A boom's outer link is built from two tapering side plates, open along the top. This part closes that side and works as the link's upper flange. Datum: the knee axis, with x toward the tip and y up.

- Side plates: 8 mm S355, inner faces 60 mm apart. Their top edges are straight, at y = 277, from x = -20 to 1,040.
- A box bar, 60 mm square with a 50 mm bore, sits between the plates from x = 920. Its middle is at y = 255.
- Two 10 mm hoses and a 14 mm cable enter that bore from inside the link.
- Another plate closes the heel, and ends near x = -14, about 10 mm below the top edge.
- Load: a weight hanging at the tip gives 2.3 kN m of bending at x = 920, where the upper and lower flanges are 84 mm apart.
- Three a year, for an indoor machine that is wiped down.

A flat strip is all that the straight top edge needs: 60 mm wide to fit between the plates, 5 mm thick, in the same S355 so that it welds and strains like them.

If the flanges took the whole moment alone, the force would be 2.3 kN m / 0.084 m = 27 kN. On 60 x 5 = 300 mm² that is 90 MPa, and in truth the side plates share it. The hanging weight puts this side in tension, so thin plate can't buckle there.

It lies flush with the plates' top edges, so its underside is at y = 272 and leaves 42 mm of the bar's bore open for the lines. It runs from x = -10, where the heel's plate comes up, to the bar's end at 920. That gives 930 mm. It is laser-cut, without holes.

CAD program (CadQuery, mm):

```python
"""Tall top strip, drawn lying flat: x runs toward the tip, y across the link and z up. Its origin lies at x = -10, y = 272 from the knee axis, midway between the side plates."""

import cadquery as cq

TALL_TAPER = 1040
STRIP_T = 5
BAR = 60
BAR_LAP = 120
TALL_HEEL = -20

length = (TALL_TAPER - BAR_LAP) - (TALL_HEEL + 10)
width = BAR

result = cq.Workplane("XY").box(length, width, STRIP_T, centered=(False, True, False))
```
